In a robot's wrist, two angular contact bearings of 20 × 32 × 7 mm sit one on the other in an aluminium housing, pushed against a shoulder below. Their outer rings must be held down on it; the bearings' grinding sets the preload. Take z = 0 on the upper outer ring, whose face runs from 28 to 32 mm across. The housing has an M34 × 1 thread from z = 1.5 to 6. A 23.5 mm sleeve turns inside, and a 32 mm nut turns above z = 5.5. The 10 kg payload pulls toward the shoulder; when the platform drops at 2 g it pushes up, with about 100 N. The part must come out again for a bearing change. 200 a year.

A threaded ring does it, turned from 303 tube so that little is bored away, with the slots milled afterwards. Stainless won't rust beside the bearings.

It is M34 × 1 outside and 5 mm high, which leaves 0.5 mm under the turning nut and about three turns of thread in the housing. That is ample for 100 N. Nothing in the ring's shape stops it from unscrewing, though, and half a turn back would bring it up against the nut. So it goes in with a medium-strength thread locker, kept out of the bearing, which the spanner can still break for a bearing change.

The bore is 28.5 mm. So the ring bears on the outer ring alone, and clears the turning sleeve by 2.5 mm all round. Both outer edges are chamfered 0.7 mm, which starts the thread easily from either end.

Four slots, 3 mm wide and 1.5 deep, cross the top face for a pin spanner, since a hexagon would find no room under the nut.

The model, in CadQuery:

```python
"""Bearing lock ring. z = 0 on the outer ring that it clamps; a pin spanner takes its four slots."""

import cadquery as cq

HOUSING_SHOULDER = 28.5
LOCK_RING = (34, 1, 5)
LOCK_EDGE = 0.7
LOCK_SLOT = (3, 1.5)

d, _, high = LOCK_RING
slot_width, slot_depth = LOCK_SLOT

ring = (
    cq.Workplane("XY")
    .circle(d / 2)
    .extrude(high)
    .edges("%CIRCLE")
    .chamfer(LOCK_EDGE)
    .faces(">Z")
    .workplane()
    .hole(HOUSING_SHOULDER)
)

slot = cq.Workplane("XY", origin=(0, 0, high)).rect(d + 2, slot_width).extrude(-slot_depth)
for turn in (0, 90):
    ring = ring.cut(slot.rotate((0, 0, 0), (0, 0, 1), turn))

result = ring
```
